A 0.93 kg camera unit hangs from this carrier, which hangs from four rubber balls; landings reach 5 g. Datum: the unit's vertical axis, with z = 0 where a 36.4 mm neck ring bolts on from below. Balls sit at radius 82, z = -8.8, bearings 42, 138, 222 and 318°, their axes leaning outward 40° going up. Each lower neck, 7 mm wide and 4 long, is centred 9 mm down that axis. The ring has a 28.8 mm bore and M2 threads at (±11.6, ±11.6). A 25.9 mm connector drops in from above, its flange at z = 5.2. A cap takes M2 screws at radius 17.8, bearings 15, 165 and 270°. A button, 4.8 wide and 3.8 high, slides 1.7 mm inward at 180°, from radius 17 to 24. Two 0.8 mm safety wires pass at radius 32, bearings 42 and 138°. Outdoor use; 20,000 a year.

Four slanting ball seats and a round hub lie on one continuous sheet, so a die can form them without slides. I part the A380 casting along its underside and drill the holes afterwards.

The legs leave the hub level, then fall at 40° from about radius 54, which sets each end ring square to its ball. The rings are 4 mm thick, to fill the balls' necks. Measured upright, that makes the legs 5.2 mm thick. At 5 g each carries 11.4 N, some 55 mm beyond the hub; over a section 8.6 mm wide that gives 16 MPa. I keep the spare strength, since the thickness comes from the ball's neck.

The hub is 43 mm across with a 26 mm bore for the connector. A lip 0.6 mm deep centres the neck ring, and its screw heads sink from above. The button slides in a slot in the underside, under 1.3 mm of metal. Paint protects the outside.

The part in build123d (millimetres):

```python
"""Spider. The brief's z = 0, the neck ring's face, is z = 210.78 here (SPIDER_ROOT_Z)."""

import math
from build123d import *

DRAFT = 1
CLEAR = {1.6: 1.8, 2: 2.2, 2.2: 2.5, 2.9: 3.3, 3: 3.3}  # clearance hole of each screw
DAMPER_R, DAMPER_Z, DAMPER_BEARING, DAMPER_LEAN = 82, 202, 42, 40
BALL_HALF = 7
DAMPER_NECK_D = 7
RING_T = 4
RING_R = 9
STRAP_T = RING_T / math.cos(math.radians(DAMPER_LEAN))  # the legs' thickness, measured upright
SPIDER_Z, SPIDER_R, SPIDER_LEG = (205, 216), 21.5, 9
SPIDER_ROOT_Z = SPIDER_Z[1] - STRAP_T
PAYLOAD_PILOT_R = 14.4
CONTACT_R = 13
NECK_SCREWS, NECK_SEAT_Z = [(x, y) for x in (-11.6, 11.6) for y in (-11.6, 11.6)], 213.8
SOCKET_CAP_SCREW = 17.8
SOCKET_CAP_EARS = (-90, 15, 165)
LANYARD_HOLE_D = 1.5
LANYARD_R = 32
RELEASE_R, RELEASE_W, RELEASE_HEIGHT, RELEASE_TRAVEL = (17, 24), 4.8, 3.8, 1.7
CUT, COMMON = Mode.SUBTRACT, Mode.INTERSECT
CENTRE = [(0, 0)]


def at_z(z):
    """Sketch plane (x, y), facing +z."""
    return Plane.XY.offset(z)


def slope(angle):
    return math.tan(math.radians(angle))


def polar(r, angle):
    return r * math.cos(math.radians(angle)), r * math.sin(math.radians(angle))


def rect(u0, u1, v0, v1):
    return [(u0, v0), (u1, v0), (u1, v1), (u0, v1)]


def around(centre, width, height):
    return rect(centre[0] - width / 2, centre[0] + width / 2, centre[1] - height / 2, centre[1] + height / 2)


def strap(start, end, width):
    """Corners of a strip between two points."""
    du, dv = polar(width / 2, math.degrees(math.atan2(end[1] - start[1], end[0] - start[0])) + 90)
    return [(start[0] - du, start[1] - dv), (end[0] - du, end[1] - dv), (end[0] + du, end[1] + dv), (start[0] + du, start[1] + dv)]


def shrunk(corners, by):
    """An anticlockwise outline with every side moved inward."""
    points, out = [Vector(c) for c in corners], []
    for before, here, after in zip(points[-1:] + points, points, points[1:] + points[:1]):
        a, b = (Vector(0, 0, 1).cross(side.normalized()) for side in (here - before, after - here))
        out.append(tuple(here + (a + b) * (by / (1 + a.dot(b))))[:2])
    return out


def outline(on, corners, radius=0):
    if sum(a[0] * b[1] - a[1] * b[0] for a, b in zip(corners, corners[1:] + corners[:1])) < 0:
        corners = corners[::-1]
    with BuildSketch(on) as sketch:
        Polygon(*corners, align=None)
        if radius:
            fillet(sketch.vertices(), radius)
    return sketch.sketch


def pad(on, corners, depth, taper=0, radius=0, mode=Mode.ADD):
    """Extrudes an outline from a plane, backward if the depth is negative; the taper narrows it on its way."""
    side = 1 if depth > 0 else -1
    with BuildPart() as prism:
        extrude(outline(Plane.XY, [(u, side * v) for u, v in corners], radius), amount=abs(depth))
        if taper:
            draft([face for face in prism.faces() if abs(face.normal_at().Z) < 0.5], Plane.XY, taper)
    add(prism.part.moved(on.location * Rot(90 - 90 * side, 0, 0)), mode=mode)


def pegs(on, spots, d, depth, draft=0, mode=Mode.ADD):
    """Round bosses standing on a plane, d across at their root."""
    tip = d / 2 - abs(depth) * slope(draft)
    peg = Solid.make_cone(d / 2, tip, abs(depth)) if draft else Solid.make_cylinder(d / 2, abs(depth))
    add([peg.moved(on.location * Pos(*spot) * Rot(0 if depth > 0 else 180, 0, 0)) for spot in spots], mode=mode)


def holes(on, spots, d, depth, draft=0):
    pegs(on, spots, d, depth, draft, CUT)


def turned(on, profile, spots=CENTRE, mode=Mode.ADD):
    """Revolves a profile of (radius, height) about a plane's normal."""
    with BuildPart() as solid:
        revolve(outline(Plane.XZ, profile), Axis.Z)
    add([solid.part.moved(on.location * Pos(*spot)) for spot in spots], mode=mode)


def trim(plane):
    """Takes off all that lies in front of a plane."""
    split(bisect_by=plane, keep=Keep.BOTTOM)


def point(place, *xyz):
    return [round(v, 3) for v in (place * Pos(*xyz)).position]


DAMPER_PLACES = [Rot(0, 0, bearing) * Pos(DAMPER_R, 0, DAMPER_Z) * Rot(0, DAMPER_LEAN, 0)
                 for bearing in (-DAMPER_BEARING, DAMPER_BEARING - 180, DAMPER_BEARING, 180 - DAMPER_BEARING)]


def ring_centre(place, side):
    """In plan, the middle of a damper's upper (1) or lower (-1) ring."""
    return tuple(point(place, 0, 0, side * (BALL_HALF + RING_T / 2))[:2])


def ring_plane(place, side):
    """The underside of that ring."""
    return Plane(place).offset(BALL_HALF if side > 0 else -BALL_HALF - RING_T)


def roof(top, planes):
    """The solid on which the spider's underside lies."""
    with BuildPart() as solid:
        pad(at_z(0), around((0, 0), 300, 300), top)
        for plane in planes:
            trim(plane)
    return solid.part


def spider_roof():
    return roof(SPIDER_Z[1] - STRAP_T, [ring_plane(place, -1) for place in DAMPER_PLACES])


def draped(under, strips, rings):
    """Strips and rings, laid one strap thick on a roof. Their sides lean in by the draft, from their true size at the height given."""
    with BuildPart() as part:
        for corners, z in strips:
            pad(at_z(z - 40), shrunk(corners, -40 * slope(DRAFT)), 80, DRAFT)
        pegs(at_z(DAMPER_Z - 25), rings, 2 * RING_R + 1, 50, DRAFT)
        add(under.moved(Pos(0, 0, STRAP_T)), mode=COMMON)
        add(under, mode=CUT)
    return part.part


def damper_holes(places, side):
    for place in places:
        holes(ring_plane(place, side).offset(-1), CENTRE, DAMPER_NECK_D, RING_T + 2)


RELEASE = Plane(Rot(0, 0, 180))  # x points out through the release button
LANYARD_HOLES = [polar(LANYARD_R, bearing) for bearing in (DAMPER_BEARING, 180 - DAMPER_BEARING)]


def spider_casting():
    """Four legs round the payload socket."""
    rings, top = [ring_centre(place, -1) for place in DAMPER_PLACES], SPIDER_Z[1]
    root, pilot = SPIDER_ROOT_Z, PAYLOAD_PILOT_R - 0.1
    with BuildPart() as spider:
        add(draped(spider_roof(), [(strap(end, (-end[0], -end[1]), SPIDER_LEG), DAMPER_Z) for end in rings[:2]], rings))
        holes(at_z(top), CENTRE, 2 * SPIDER_R - 2, -STRAP_T - 1)
        turned(at_z(0), [(CONTACT_R, top), (SPIDER_R - 0.2, top), (SPIDER_R, root), (pilot, root), (pilot - 0.1, root - 0.6), (CONTACT_R + 0.3, root - 0.6)])
        holes(at_z(NECK_SEAT_Z), NECK_SCREWS, 4, 3, -4)
        pad(RELEASE.offset(root), strap((RELEASE_R[0] - RELEASE_TRAVEL - 0.1, 0), (RELEASE_R[1], 0), RELEASE_W + 0.4), RELEASE_HEIGHT + 0.1, 1.5, mode=CUT)
    return spider.part


def cap_screws():
    return [polar(SOCKET_CAP_SCREW, angle) for angle in SOCKET_CAP_EARS]


top = at_z(SPIDER_Z[1])
with BuildPart() as spider:
    add(spider_casting())
    damper_holes(DAMPER_PLACES, -1)
    holes(top, cap_screws(), 2, -STRAP_T)
    holes(top, NECK_SCREWS, CLEAR[2], -STRAP_T)
    holes(top, LANYARD_HOLES, LANYARD_HOLE_D, -STRAP_T)

result = spider.part
```
